Two small lamps on a circuit board must be visible through the top of a toy quadcopter, to show that it is on. Design the piece that brings the light of one lamp to the outside.

Measure from the underside of the boss in the shell, up being positive. The shell has a hole of 1.75 mm from 0 to 1 mm; above it a recess 2.6 mm wide opens to the outer skin at 2.3 mm. The board's top face lies at -2.3 mm, and the lamp needs about 1 mm of that. The board ends 0.1 mm outside the hole's axis, so the lamp sits a little to one side of it. The piece goes in from below and must not be pushed out from above or fall out. Two per craft make 400,000 a year.

The light has only a few millimetres to travel, so a plain clear pin does the job, injection moulded in PC.

The pin is 1.6 mm across, which leaves 0.15 mm in the hole for glue. It is 2.3 mm long and so ends level with the outer skin, where a 0.5 mm rounding softens the tip.

Below the boss sits a flange 3 mm across and 1 mm thick. It sets the height, gives the glue a face to hold on and catches more of the lamp's light than the pin alone would. It leaves 1.3 mm above the board for the lamp. A lamp 0.8 mm wide that keeps 0.3 mm from the board's edge has its middle 0.6 mm off the axis, which is still under the pin. The piece is round, so it goes in at any angle.

The part in build123d (millimetres):

```python
"""Light pipe."""

import functools
from build123d import *

WALL = 1
PIPE_D = 1.6
LOW = (Align.CENTER, Align.CENTER, Align.MIN)
HIGH = (Align.CENTER, Align.CENTER, Align.MAX)


@functools.cache
def make_light_pipe():
    with BuildPart() as pipe:  # z = 0 is the underside of the shell's boss, where the flange bears
        Cylinder(1.5, 1, align=HIGH)
        Cylinder(PIPE_D / 2, WALL + 1.3, align=LOW)
        fillet(pipe.edges().group_by(Axis.Z)[-1], 0.5)
    return pipe.part


result = make_light_pipe()
```
